At the front of each track of a small robot, the idler's 8 mm shoulder screw is clamped across two frame plates, wherever the track's tension is right. The plates' inner faces are 18 mm apart and each has a slot 8.2 wide for the screw; this piece keeps them apart at the screw, so that they can be gripped hard without bending in. In reverse the track can pull the idler along the slot with up to 450 N, and nothing but friction holds it. Ten a year, in wet and grit.

The grip is what counts, so the piece needs a broad, square face on both sides of the slot. Round bar of 15.875 leaves 3.5 mm of face, inside its chamfer, beyond each edge of the 8.2 slot.

With both faces of both plates gripped and a friction of 0.15, holding 450 N takes 450 / (4 × 0.15) = 750 N of clamping, which is little for such a screw. The spacer itself has about 146 mm² of section, so aluminium 6061-T6 carries that easily and needs no plating.

The length is 18, faced square at both ends; a shorter piece would let the plates bend in. The bore is 8.1, to slide over the 8 mm shoulder. The outside stays as the bar is drawn, since nothing fits on it, so only drilling, facing and 0.3 chamfers remain.

CAD program (CadQuery, mm):

```python
"""Idler spacer."""

import cadquery as cq

LEAD_IN = 0.3
FRAME_IN = 9
IDLER_SPACER_D = 15.875
IDLER_BORE = 8.1


def sleeve(outside, bore, length):
    return (
        cq.Workplane("XY")
        .circle(outside / 2)
        .extrude(length)
        .faces("<Z or >Z")
        .edges()
        .chamfer(LEAD_IN)
        .cut(cq.Workplane("XY").circle(bore / 2).extrude(length))
    )


result = sleeve(IDLER_SPACER_D, IDLER_BORE, 2 * FRAME_IN)
```
